- Job: the body of a 1U cable organizer. It guides 24 patch cords, up to 6.2 mm thick, between the ports above and below, and holds a snap-on cover.
- Datum: middle of the face on the rack's posts.
- Rack: M6 screws at ±232.55 mm across, ±15.875 mm up; 482.6 mm wide at most, within a 44.45 mm unit.
- Cover, 433 mm long: inside of its face stops 49.6 mm forward. Its lips start 42.1 mm forward, ±21.0 mm up, and lean inward at 18 degrees to edges 36.4 mm forward, ±19.2 mm up. Wanted press on each lip: 0.35 mm before paint.
- Ports: up to ±210 mm across; a cord entry within 10 mm of each.
- Plugs of 12 x 15 mm pass to the rear in both halves.
- Load: 100 N along the lower side, 23 mm forward; sag into the next unit 1 mm at most.
- Dry rooms, bare hands.
- 0.6 kg at most; 20,000 a year.

Sag and mass fix the sheet between them. In 1.5 mm S235 the base weighs 0.50 kg; 2 mm would make it 0.66 kg, and 1.2 mm would be half as stiff. The sag itself is still to be tested.

One blank gives wall, ears and both combs, so nothing is welded. A progressive die cuts it and forms the fingers; two square bends on a brake finish it.

The 25 slots a side, 6.5 mm wide at 17 mm pitch, put every port within 8.5 mm of an entry. They stop 10 mm from the rack face, which leaves a strip to carry the fingers. Two windows 24 mm high pass a plug's 19 mm diagonal, with a 36 mm bridge between them.

Each finger dips, then rises to a crest 20.3 mm from mid-height, 0.35 mm beyond its seat on the lip. Its tip slopes inward at 30 degrees to lead the cover on, and ends at 49.6 mm to stop it. Tip corners are rounded to 2 mm for hands and cords.

CAD program (CadQuery, mm):

```python
"""Base. Origin: the middle of the face that lies on the rack's posts."""

from math import cos, radians, sin, tan
import cadquery as cq

BASE_T = 1.5
COVER_T = 0.8  # thin enough to take a share of the snap
BASE_BEND = 2 * BASE_T
CORNER_R = 2
PANEL_W, PANEL_H = 482.6, 43.65
EAR_SLOT_L, EAR_SLOT_W = 14, 6.5
EAR_SLOT_X, EAR_SLOT_Z = 461.5, 31.75  # between the slots' middles
RELIEF_W, RELIEF_DEPTH = 3, 3.75
DUCT_L = 431
WINDOW_L, WINDOW_H, WINDOW_PITCH = 176, 24, 212
SLOTS, SLOT_PITCH, SLOT_W = 25, 17, 6.5  # coated, they pass Cat 6 cords of 6.2
ROOT = 10
COVER_W = PANEL_H
FLANGE = 8
LIP_ANGLE = 18  # steeper than the paint's angle of friction, so that the crests draw the cover home
SHANK = 27
DIP, DIP_SLOPE = 7, 45
SLOPE = 30  # on both sides of the crest
TIP = 11.5
PRELOAD = 0.35  # each free crest stands so far beyond its seat on the lip


def corner_gap(radius, angle):
    """How far an arc falls short of the corner of two tangents that slope away at this angle."""
    return radius * (1 / cos(radians(angle)) - 1)


SHANK_Z = (PANEL_H - BASE_T) / 2
CREST_TO_FACE = TIP * cos(radians(SLOPE)) + BASE_T / 2 * sin(radians(SLOPE))  # to the inside of the fitted cover
LIP_Z = COVER_W / 2 - COVER_T - (CREST_TO_FACE + COVER_T / 2 - FLANGE) * tan(radians(LIP_ANGLE))  # its inside, over the crest
CREST_Z = LIP_Z - corner_gap(BASE_BEND, LIP_ANGLE) + PRELOAD
CREST_CORNER_Z = CREST_Z - BASE_T / 2 + corner_gap(1.5 * BASE_T, SLOPE)
RISE = (CREST_CORNER_Z - SHANK_Z + DIP * sin(radians(DIP_SLOPE))) / sin(radians(SLOPE))
BASE_LEGS = [(SHANK_Z, 90), (SHANK, 180), (DIP, 180 + DIP_SLOPE), (RISE, 180 - SLOPE), (TIP, 180 + SLOPE)]


def corners(start, legs):
    """The corner points (y, z) along the middle of the sheet."""
    points = [start]
    for length, heading in legs:
        y, z = points[-1]
        points.append((y + length * cos(radians(heading)), z + length * sin(radians(heading))))
    return points


BASE_LINE = corners((-BASE_T / 2, 0), BASE_LEGS)
DEPTH = -BASE_LINE[-1][0] + BASE_T / 2 * sin(radians(SLOPE))  # from the rack face to the finger tips


def draw_side(section, line, radius, thickness):
    """Draw the right-hand side of a sheet along its middle line, then the end across the sheet."""
    points = [cq.Vector(*p) for p in line]
    ways = [(b - a).normalized() for a, b in zip(points, points[1:])]
    sides = [cq.Vector(w.y, -w.x) * (thickness / 2) for w in ways]
    for i, corner in enumerate(points[1:-1]):
        setback = radius * tan(ways[i].getAngle(ways[i + 1]) / 2)
        start = corner - ways[i] * setback + sides[i]
        end = corner + ways[i + 1] * setback + sides[i + 1]
        section = section.lineTo(start.x, start.y).tangentArcPoint((end.x, end.y), relative=False)
    near, far = points[-1] + sides[-1], points[-1] - sides[-1]
    return section.lineTo(near.x, near.y).lineTo(far.x, far.y)


def at_free_end(edge):
    """Whether this is a short edge across the sheet at the free end of the section."""
    middle = edge.Center()
    return (cq.Vector(middle.y, middle.z) - cq.Vector(*BASE_LINE[-1])).Length < 0.01


# upper half of the wall, with its comb
section = cq.Workplane("YZ").moveTo(0, 0)
section = draw_side(section, BASE_LINE, 1.5 * BASE_T, BASE_T)
section = draw_side(section, BASE_LINE[::-1], 1.5 * BASE_T, BASE_T)
base = section.close().extrude(DUCT_L / 2, both=True)

# cable slots, which leave the fingers
cable_slots = (
    cq.Workplane("XY", origin=(0, -ROOT - DEPTH / 2, 0))
    .rarray(SLOT_PITCH, 1, SLOTS, 1)
    .slot2D(DEPTH, SLOT_W, 90)
    .extrude(PANEL_H)
)
base = base.cut(cable_slots)
base = base.edges().filter(at_free_end).fillet(CORNER_R)
base = base.mirror("XY", union=True)

# ears
ears = (
    cq.Workplane("XZ")
    .rect(PANEL_W, PANEL_H)
    .extrude(BASE_T)
    .edges("|Y")
    .fillet(CORNER_R)
    .cut(cq.Workplane("XZ").rect(DUCT_L, PANEL_H).extrude(BASE_T))
)
base = base.union(ears)

# screw slots, bend reliefs and windows
openings = (
    cq.Workplane("XZ")
    .rarray(EAR_SLOT_X, EAR_SLOT_Z, 2, 2)
    .slot2D(EAR_SLOT_L, EAR_SLOT_W)
    .rarray(DUCT_L + RELIEF_W, PANEL_H, 2, 2)
    .slot2D(2 * RELIEF_DEPTH, RELIEF_W, 90)
    .rarray(WINDOW_PITCH, 1, 2, 1)
    .slot2D(WINDOW_L, WINDOW_H)
    .extrude(BASE_T)
)
result = base.cut(openings)
```
